Keep dust and grit out of the plain bush that guides a robot's sprung foot. The seal sits in a pocket 15 mm across and 2 mm deep at the housing's lower end, round an aluminium plunger of 9.92 mm that slides 12 mm at every step. The plunger is smooth but for a guide groove along one side, 2.6 mm wide and 1.76 mm deep, whose lower end stands 1.25 mm above the housing's lower face when the foot is fully out. The spring pushes with only 4 N when the foot is off the ground, and must still return it fully. The robot works in dry weather and is cleaned after each outing; six seals are needed a year.

With 4 N of return force, drag matters more than tightness. A rubber lip would seal better, but there is no water to keep out. A felt ring catches dust and rubs lightly.

It fills the pocket, 15 mm across and 2 mm thick, and is glued in. The bore is cut to 9.3 mm, so the plunger presses it back by 0.31 mm all round. That is 11% of the ring's 2.85 mm width, enough to keep contact as the felt wears. With the foot fully out, the groove's end reaches 0.75 mm into the ring, and its edge may wear the felt there; the lower 1.25 mm still touches the plunger all round. I expect at most 2 N of drag, half of what the spring has; this is still to be tested.

A flat ring needs no tool: it is cut from sheet by laser.

CAD program (build123d, mm):

```python
"""Wiper."""

from build123d import *

WIPER_D = 15
WIPER = 2
WIPER_BORE = 9.3  # as cut: the felt presses on the plunger
UP = (Align.CENTER, Align.CENTER, Align.MIN)


def boss(d, z0, z1, mode=Mode.ADD):
    """A round from z0 to z1 at each of the current locations."""
    with Locations((0, 0, min(z0, z1))):
        Cylinder(d / 2, abs(z1 - z0), align=UP, mode=mode)


def bore(d, z0, z1):
    boss(d, z0, z1, Mode.SUBTRACT)


with BuildPart() as wiper:
    boss(WIPER_D, 0, WIPER)
    bore(WIPER_BORE, 0, WIPER)

result = wiper.part
```
